Design the cargo container of a delivery robot, which stays in the vehicle and is washed out in place.

Datum: the middle of the supporting floor plate, on its top face; "back" is toward the tail.
- 62 litres; takes a 400 x 300 x 220 mm crate from above. 150 kg, with jolts.
- The floor plate is 440 x 430 mm. Screw heads stand on it: 2.8 mm high at 180 either side, 156 ahead and back; 3.3 mm high at 88 either side.
- Fixing: M5 threads at 150 either side, 50 ahead and 195 back, for flanged screws bedded in silicone against the wash water.
- Four motors, 42 mm across and 90 high, stand 217 either side, 271 ahead and back.
- Room: 510 mm wide, 520 long.
- A frame 281 mm up has an opening of 452 x 354 mm, its middle 63 back. The loading mouth passes it and ends in a level rim at 301 mm, which takes a push-on seal for a 3 mm edge.
- Wash water leaves by a 16 mm drain grommet, 195 to the left and 95 ahead, over a 32 mm hole in the plate. Its flange stands 2 mm high inside.
- Food waste, -10 to 40 °C. 200 a year.

The body has to be larger than its mouth, seamless and washable. That suits rotational moulding in HDPE, with 3 mm walls, and 200 a year suits its simple moulds.

The body is 486 x 500 mm at the shoulder, 247 mm up, and narrows by 1° toward the floor, so it leaves the mould and clears the motors. Above it a neck of 444 x 346 mm passes the frame with 4 mm a side. Body and neck hold 56 + 8 = 64 litres.

The neck is moulded shut and then routed open at 301 mm, measured from the floor. The moulding's shrinkage therefore doesn't reach the rim on which the seal sits.

Three cross channels, 420 x 40 mm and 4 deep, are pressed up into the floor. They stand over the screw heads, so the rest lies flat on the plate and a loose load goes straight into it. Inside they form low ribs that keep a crate off wet ground. Its 150 kg then stands on two ribs, with 1470 / (2 x 400) = 1.8 N per mm. Half of that on each flank, 7 mm from its foot, bends the 3 mm wall with 0.9 x 7 x 6 / 3² = 4 MPa, or 8 MPa in a jolt of 2 g; HDPE yields at about 25 MPa. A hard jolt may press a rib onto the 3.3 mm heads, 0.7 mm below it, which then help to carry. The floor is drilled for four screws and the drain.

The drain's 22 mm flange lies in a seat, 24 mm across inside and 3 mm down. On the level floor it would stand 2 mm proud and keep about a third of a litre of wash water in; in the seat its top is 1 mm below the floor. What clings to the level floor is wiped up.

Outside, the seat is 31 mm across and reaches down into the plate's hole. At 32 mm that hole leaves 0.5 mm a side, but the moulding may shift the seat by 1% of its 217 mm from the middle, 2.2 mm, and the play of the screws adds 0.8 mm. The plate's designer is therefore asked to open the hole to 40 mm. That leaves 4.5 mm a side, and 5 mm of metal to the plate's edge.

The model, in FreeCAD:

```python
"""Bin. The neck is routed to its height from the floor, so that the moulding's shrinkage doesn't reach the seal.

z is measured from the ground: the top face of the floor plate, the brief's datum, lies at z = 398. Ahead is -y, left is +x.
"""

import math
import FreeCAD as App
import Part
from FreeCAD import Vector

SHEET = 3
BEARER_Y = 140
FLOOR_Z = 395
BIN_SCREWS = [(x, y) for y in (-50, 195) for x in (-150, 150)]
BIN, BIN_R, BIN_SHOULDER, BIN_WALL, BIN_EDGE, BIN_DRAFT = (486, 500), 50, 645, 3, 10, 1
NECK = (444, 346)
NECK_Y = 63
NECK_TOP = 699
BIN_RIB, BIN_DRAIN, BIN_DRAIN_D = (420, 40, 4), (195, -95), 16
DRAIN_SEAT = (24, 3, 30)  # width inside, depth and draft: it sinks the drain's flange below the floor


def tan(a):
    return math.tan(math.radians(a))


CLEAR = {3: 3.4, 4: 4.5, 5: 5.5, 6: 6.6}
UP = Vector(0, 0, 1)


def corners(size, r, y=0):
    """The centres of a rounded rectangle's corners, counterclockwise from +x +y."""
    a, b = size[0] / 2 - r, size[1] / 2 - r
    return [(a, y + b), (-a, y + b), (-a, y - b), (a, y - b)]


def outline(centres, r, z):
    """A wire of equal arcs about the centres, joined by straight lines."""
    turn = 360 / len(centres)
    arcs = [Part.makeCircle(r, Vector(x, y, z), UP, 90 + (i - 1) * turn, 90 + i * turn)
            for i, (x, y) in enumerate(centres)]
    edges = []
    for i, arc in enumerate(arcs):
        edges += [Part.makeLine(arcs[i - 1].Vertexes[-1].Point, arc.Vertexes[0].Point), arc]
    return Part.Wire(edges)


def tapered(centres, r, z, height, taper):
    """A solid that narrows from its outline at z, upwards or downwards."""
    end = outline(centres, r - abs(height) * tan(taper), z + height)
    return Part.makeLoft([outline(centres, r, z), end], True, True)


BIN_Z = FLOOR_Z + SHEET
BEARER_TOP_Y = BEARER_Y + 16


def bin_body(inset):
    """The bin as a full body up to its neck, parted at its shoulder, with its faces set in."""
    shoulder = BIN_SHOULDER - inset
    body = tapered(corners(BIN, BIN_R), BIN_R - inset, shoulder, BIN_Z + inset - shoulder, BIN_DRAFT)
    body = body.makeFillet(BIN_EDGE - 3 - inset, [e for e in body.Edges if e.BoundBox.ZLength < 0.01])

    neck_r = BIN_R - 10
    neck = tapered(corners(NECK, neck_r, NECK_Y), neck_r - inset, shoulder, NECK_TOP + inset - shoulder, BIN_DRAFT)
    body = body.fuse(neck).removeSplitter()
    foot = [e for e in body.Edges if all(
        abs(v.Z - shoulder) < 0.001
        and abs(v.X) < NECK[0] / 2 + 1
        and abs(v.Y - NECK_Y) < NECK[1] / 2 + 1
        for v in e.Vertexes)]
    body = body.makeFillet(BIN_WALL + inset, foot)

    grow = 2 * inset * tan(15)
    half = (BIN_RIB[0] - BIN_RIB[1]) / 2
    for y in (-BEARER_TOP_Y, 0, BEARER_TOP_Y):
        body = body.cut(tapered([(half, y), (-half, y)], (BIN_RIB[1] + grow) / 2, BIN_Z + inset, BIN_RIB[2], 60))

    width, deep, draft = DRAIN_SEAT
    flat = width / 2 + (BIN_WALL - inset) * tan(45 - draft / 2)
    seat = Part.makeCone(flat, flat + deep * tan(draft), deep, Vector(*BIN_DRAIN, BIN_Z + inset - deep))
    return body.fuse(seat).removeSplitter()


bin_ = bin_body(0).cut(bin_body(BIN_WALL))
bin_ = bin_.cut(Part.makeCylinder(BIN_DRAIN_D / 2, BIN_WALL, Vector(*BIN_DRAIN, BIN_Z - DRAIN_SEAT[1])))
for x, y in BIN_SCREWS:
    bin_ = bin_.cut(Part.makeCylinder(CLEAR[6] / 2, 2 * BIN_WALL + 1, Vector(x, y, BIN_Z - 1)))

result = bin_
Part.show(result)
```
